This piece holds a rover's gearmotor on a flat 3 mm acrylic deck. There is one on each side, 240 a year, and I want the same piece for left and right.

Datum: the deck's upper face, below the axle, at the gearmotor's inner face. The axle is 4 mm up. The gearmotor is 11 mm thick and has two 3.1 mm through holes at axle height, 13 mm before and behind the axle. A 9 mm journal stands 3.25 mm out of its inner face, and a turning 5.4 mm shaft end reaches 13.5 mm inboard. Within 9.5 mm of the axle, fore and aft, the deck's edge lies 3.5 mm inboard.

A circuit board begins 11 mm inboard. A 4.5 mm post stands 25.5 mm ahead of the axle, 8 mm inboard. The wheel pushes up with 24 N, 29 mm outboard. Children assemble it with hand tools.

To serve both sides the block is symmetric fore and aft, so turning it round makes the other hand. It is 43 mm long, 9.5 mm deep and 8.5 mm high, with an arch of 7 mm radius over the journal that rises to 11 mm.

The wheel tries to tip it about its inboard edge: 24 N x 38.5 mm = 924 N·mm. Two 2.9 mm tapping screws from below, 4.5 mm from that edge, each hold about 103 N. They sit near the ends, 18.5 mm from the axle, in 2.4 mm holes.

Square M3 nuts drop into slots open at the top, so a child needs no spanner. A 9.3 mm seat takes the journal and backs up the bolts if they slip; a 6 mm bore passes the shaft.

I print it in nylon powder, which needs no supports in the slots or over the journal's seat, and takes tapping screws well.

The model, in CadQuery:

```python
"""Motor mount. Built as the left one, in the rover's own frame; turned round, it is the right one.

The brief's datum lies at (44.5, 0, 31); -x is inboard and -y is ahead.
"""

import cadquery as cq

SIDES = (1, -1)
M3_CLOSE = 3.2
ST_LARGE_PILOT = 2.4  # for the 2.9 mm tapping screws
SQUARE_NUT, NUT_PLAY = (5.5, 1.8), 0.3  # DIN 562 M3: across flats, thick
NUT_SLOT = [size + NUT_PLAY for size in SQUARE_NUT]
TYRE_D = 70
AXLE_Z = TYRE_D / 2
DECK_Z = AXLE_Z - 4  # upper face of the lower deck
MOTOR_X = 50  # its mid-plane in the rover
BOX_W = 17.5
GEAR_W = 11
BOLT_Y = 13
JOURNAL_D = 9
GEAR_IN = MOTOR_X - GEAR_W / 2
SHAFT_D = 5.4
MOUNT_X, MOUNT_L, MOUNT_H, MOUNT_BEVEL, ARCH_R = 35, 43, 8.5, 3, 7
MOUNT_SCREWS = [(39.5, s * 18.5) for s in SIDES]
NUT_SEAT, JOURNAL_PLAY = 2, 0.3

top, bolts = DECK_Z + MOUNT_H, [(s * BOLT_Y, AXLE_Z) for s in SIDES]
width = GEAR_IN - MOUNT_X

arch = (
    cq.Workplane("YZ", origin=(MOUNT_X, 0, AXLE_Z))
    .moveTo(-ARCH_R, 0)
    .threePointArc((0, ARCH_R), (ARCH_R, 0))
    .close()
    .extrude(width)
)
mount = (
    cq.Workplane("XY", origin=(MOUNT_X, 0, DECK_Z))
    .box(width, MOUNT_L, MOUNT_H, centered=(False, True, False))
    .union(arch)
)

inboard = cq.Workplane("YZ", origin=(MOUNT_X, 0, 0))
mount = (
    mount.copyWorkplane(inboard)
    .pushPoints([(0, AXLE_Z)])  # passes the shaft's spare end
    .circle(SHAFT_D / 2 + JOURNAL_PLAY)
    .cutBlind(width)
    .copyWorkplane(inboard)
    .pushPoints(bolts)
    .circle(M3_CLOSE / 2)
    .cutBlind(width)
)

# the inboard edge is bevelled
bevel = (
    cq.Workplane("XZ")
    .polyline([
        (MOUNT_X, top - MOUNT_BEVEL / 2),
        (MOUNT_X + 2 * MOUNT_BEVEL, top + 1.5 * MOUNT_BEVEL),
        (MOUNT_X, top + 1.5 * MOUNT_BEVEL),
    ])
    .close()
    .extrude(MOUNT_L, both=True)
)
mount = mount.cut(bevel)

journal = (
    cq.Workplane("YZ", origin=(GEAR_IN, 0, AXLE_Z))
    .circle((JOURNAL_D + JOURNAL_PLAY) / 2)
    .extrude(-((BOX_W - GEAR_W) / 2 + JOURNAL_PLAY))
)
lead_in = cq.Solid.makeCone(
    JOURNAL_D / 2, JOURNAL_D / 2 + 0.6, 0.6,
    pnt=cq.Vector(GEAR_IN - 0.6, 0, AXLE_Z), dir=cq.Vector(1, 0, 0),
)
mount = mount.cut(journal).cut(cq.Workplane(obj=lead_in))

# nut slots, open above
nut_slots = (
    cq.Workplane("YZ", origin=(GEAR_IN - NUT_SEAT, 0, 0))
    .pushPoints([(y, z - SQUARE_NUT[0] / 2 + MOUNT_H / 2) for y, z in bolts])
    .rect(NUT_SLOT[0], MOUNT_H)
    .extrude(-NUT_SLOT[1])
)
screw_holes = (
    cq.Workplane("XY", origin=(0, 0, DECK_Z))
    .pushPoints(MOUNT_SCREWS)
    .circle(ST_LARGE_PILOT / 2)
    .extrude(MOUNT_H - 1)
)

result = mount.cut(nut_slots).cut(screw_holes)
```
